We need a cover for the front end of a handling unit's motor wall. It keeps fingers and loose iron away from the magnets on two moving bars.

Measure x from the unit's middle and z from its base. The wall's end face covers x 10 to 30 and z 115 to 275; its outer corners are bevelled 2.5 × 10.5 mm. It has M4 threads at x 17, z 145.1 and 245.1.

The bars slide out through the cover's plane, centred on x 0.5 at z 155.1 and 235.1. Each is 10 mm thick and 31.2 mm high, and its magnet track reaches x 8.3. At full reach the magnets stand out to 146 mm in front of the wall; inside, the motor's teeth clear the track by 0.6 mm. Moving links pass on the other side and come as near as x −7.5. In front there is 20 mm of room.

No load but a knock; dry hall, some swarf. 300 a year.

The cover has to close round two moving bars and stay clear of the links. It is milled from 6061-T6 and anodised black; at 300 a year a die would not pay.

It is 10 mm thick and follows the wall's outline, drawn in 0.5 mm at top and bottom. Its inner edge stands at x −4.5, which leaves 3 mm to the links. Two notches, 34 mm high and open to that side, let the bars through with 1.4 mm above and below, and end at x 8.8, 0.5 mm from the magnet track. Because they are open, the cover goes on sideways with the bars in place. Their corners have a radius of 2.2 mm, which a 4 mm cutter can follow.

The two screw heads sit in bores 4.3 mm deep, so an M4 cap head lies just below the surface. A 30° bevel runs round the three outer sides and takes off the sharp edges.

The cover guards the magnets only while they are behind it. At full reach 136 mm of them stand out in front on each bar, so a fixed or interlocked guard must enclose the bars' whole travel before the unit runs. Iron that settles on a track out there also rides back in: notches that ended flush with the wall, at x 10, would let 1.7 mm pass, the motor only 0.6 mm. That is why they end at x 8.8. The bars are drawn out until their tracks stand in the notches, and the cover is set to the tracks with a 0.5 mm brass feeler as its screws are tightened; a steel one would cling to the magnets and feel tight too soon. It then holds back any chip on the track's face that is too thick for the motor. Other iron can still get in: the track is 27 mm high, so the notch leaves 3.5 mm at each of its edges; with the magnets drawn in, 3.3 mm is open beside the bare bar; and the links' side stays open. The guard must therefore be of sheet, not mesh, to keep swarf off the bars, and the tracks must be wiped clean, with the power locked off, whenever iron shows on them.

The model, in CadQuery:

```python
"""Front cover."""

from math import radians, tan
import cadquery as cq

BOTH = (1, -1)
WIDTH = 60
HEIGHT = 275
SIDE = WIDTH / 2
PEDESTAL_H = 115
RELIEF, SLOPE = 2.5, 10.5  # depth and width of every bevel on the motor side
MID_Z = 195.1
SLIDER_HALF = 40
SLIDER_Z = [MID_Z + SLIDER_HALF, MID_Z - SLIDER_HALF]
WAY_H = 34
COVER_T, COVER_X, COVER_INSET, COVER_BEVEL = 10, -4.5, 0.5, 30
COVER_SIDE_BEVEL, COVER_END_BEVEL, COVER_NOTCH_R = 4, 5, 2.2
COVER_NOTCH_X = 8.8  # 0.5 from the magnet track, less than the motor's gap of 0.6
COVER_SCREWS = [(17, MID_Z + s * 50) for s in BOTH]
COVER_HOLE_D = 4.5
COVER_BORE_D, COVER_BORE_DEPTH = 8, 4.3


def cover_outline(side_in, end_in, open_x):
    """The motor wall's section, drawn in at its side and at its ends."""
    low, high, x = PEDESTAL_H + end_in, HEIGHT - end_in, SIDE - side_in
    tip = x - RELIEF * (SLOPE - end_in) / SLOPE
    return [(open_x, low), (tip, low), (x, PEDESTAL_H + SLOPE), (x, HEIGHT - SLOPE), (tip, high), (open_x, high)]


notches = (
    cq.Workplane("XZ")
    .pushPoints([((COVER_NOTCH_X - SIDE) / 2, z) for z in SLIDER_Z])
    .rect(COVER_NOTCH_X + SIDE, WAY_H)
    .extrude(COVER_T)
    .edges("|Y")
    .fillet(COVER_NOTCH_R)
)

# the bevel round three sides
bevel_outline = cover_outline(COVER_SIDE_BEVEL, COVER_END_BEVEL, -SIDE)
bevel = (
    cq.Workplane("XZ")
    .polyline(bevel_outline)
    .close()
    .offset2D(COVER_T * tan(radians(COVER_BEVEL)), "intersection")
    .workplane(offset=COVER_T)
    .polyline(bevel_outline)
    .close()
    .loft(ruled=True)
)

cover = (
    cq.Workplane("XZ")
    .polyline(cover_outline(0, COVER_INSET, COVER_X))
    .close()
    .extrude(COVER_T)
    .cut(notches)
    .intersect(bevel)
    .copyWorkplane(cq.Workplane("XZ", origin=(0, -COVER_T, 0)))
    .pushPoints(COVER_SCREWS)
    .cboreHole(COVER_HOLE_D, COVER_BORE_D, COVER_BORE_DEPTH)
)

result = cover
```
